A small gearmotor must drive a push-on wheel through this part, at up to 0.055 N·m stalled and with 15 N across the wheel's middle, 19.5 mm from the gearbox face. Measured outward from that face, the shaft is 3 mm thick and 10 mm long, with a flat from 2 mm on that leaves 2.5 mm; a clamp needs bare shaft up to 4 mm while the part is fitted. The wheel has a hexagonal socket, 6.7 mm across flats at 10 mm and 6.55 mm at 18.5 mm, where it ends on a flat face; through that face comes a 2 mm tapping screw that reaches in to 13.5 mm, and the yearly need is 20,000.

This is a hexagonal plug, 14.5 mm long, running from 4 mm to the wheel's end face at 18.5 mm. It is injection moulded in acetal, which is tough enough for a press fit and a tapped thread.

The hexagon starts at 6.6 mm across flats and tapers by 0.5° a side. That is the mould's draft, and it leaves 0.1 mm per flat in the wheel's socket. A 0.4 mm chamfer helps the wheel on.

The shaft enters 6 mm. The bore's flat and two small ribs opposite it each stand 0.1 mm into the shaft, so the ribs crush and take up tolerance. A 2 mm land at the bore's floor centres the tip. At stall the flat carries about 55/0.75 = 73 N over 5.9 mm², or 12 MPa on average.

From the other end a 1.6 mm pilot runs 7 mm deep, 2 mm more than the screw needs. It leaves 1.5 mm of solid between the two holes.

The model, in FreeCAD:

```python
"""Shaft adapter. z = 0 is the end toward the motor. The flat and two crush ribs opposite it each stand ADAPTER_GRIP into the shaft."""

import FreeCAD as App
import Part
from FreeCAD import Vector
from math import cos, radians, sin, tan

HALF_TRACK = 57
SPIGOT_H = 1
PILOT_D = 1.6
WHEEL_SCREW_SEAT, WHEEL_SCREW_L = 2, 8
ADAPTER_AF, ADAPTER_FROM, ADAPTER_DRAFT = 6.6, 41.5, 0.5
BORE_PLAY, ADAPTER_GRIP, CRUSH_RIB_D, CRUSH_RIB_L, CRUSH_RIB_ANGLE = 0.05, 0.1, 0.6, 4.5, 130
PILOT_GRIP, PILOT_L = 0.04, 2  # a short land at the bore's floor centres the shaft's tip
ADAPTER_L = HALF_TRACK - SPIGOT_H - ADAPTER_FROM
SHAFT_D = 3
SHAFT_FLAT = 2.5
SHAFT_L = 10
BOARD_W = 75
ADAPTER_BORE_L = BOARD_W / 2 + SHAFT_L - ADAPTER_FROM


def adapter_apothem(along):
    return ADAPTER_AF / 2 - along * tan(radians(ADAPTER_DRAFT))


def hexagon(z):
    r = adapter_apothem(z) / cos(radians(30))
    corners = [Vector(r * cos(radians(a)), r * sin(radians(a)), z) for a in range(0, 360, 60)]
    return Part.makePolygon(corners + corners[:1])


bore_r = SHAFT_D / 2 + BORE_PLAY
adapter = Part.makeLoft([hexagon(0), hexagon(ADAPTER_L)], True, True)
top_edges = [e for e in adapter.Edges if e.CenterOfMass.z > ADAPTER_L - 0.01]
adapter = adapter.makeChamfer(0.4, top_edges)

bore = Part.makeCylinder(bore_r, ADAPTER_BORE_L)
flat = Part.makeBox(SHAFT_D, SHAFT_D, ADAPTER_BORE_L, Vector(SHAFT_FLAT - SHAFT_D / 2 - ADAPTER_GRIP, -SHAFT_D / 2, 0))
adapter = adapter.cut(bore.cut(flat))
adapter = adapter.cut(Part.makeCone(bore_r + 0.3, bore_r - 0.7, 1))

land_base = Vector(0, 0, ADAPTER_BORE_L - PILOT_L)
land = Part.makeCylinder(bore_r + 0.2, PILOT_L, land_base)
land = land.cut(Part.makeCylinder((SHAFT_D - PILOT_GRIP) / 2, PILOT_L, land_base))
adapter = adapter.fuse(land).removeSplitter()

rib_x = (SHAFT_D + CRUSH_RIB_D) / 2 - ADAPTER_GRIP
rib_z = ADAPTER_BORE_L - CRUSH_RIB_L
rib = Part.makeCylinder(CRUSH_RIB_D / 2, CRUSH_RIB_L, Vector(rib_x, 0, rib_z))
rib = rib.fuse(Part.makeCone(0.1, CRUSH_RIB_D / 2, 1, Vector(rib_x, 0, rib_z - 1)))
for angle in (CRUSH_RIB_ANGLE, 360 - CRUSH_RIB_ANGLE):
    adapter = adapter.fuse(rib.rotated(Vector(0, 0, 0), Vector(0, 0, 1), angle))
adapter = adapter.removeSplitter()

# pilot for the wheel screw
pilot_l = WHEEL_SCREW_L - WHEEL_SCREW_SEAT - SPIGOT_H + 2
adapter = adapter.cut(Part.makeCone(PILOT_D / 2 - 0.04, PILOT_D / 2 + 0.04, pilot_l, Vector(0, 0, ADAPTER_L - pilot_l)))

result = adapter
Part.show(result)
```
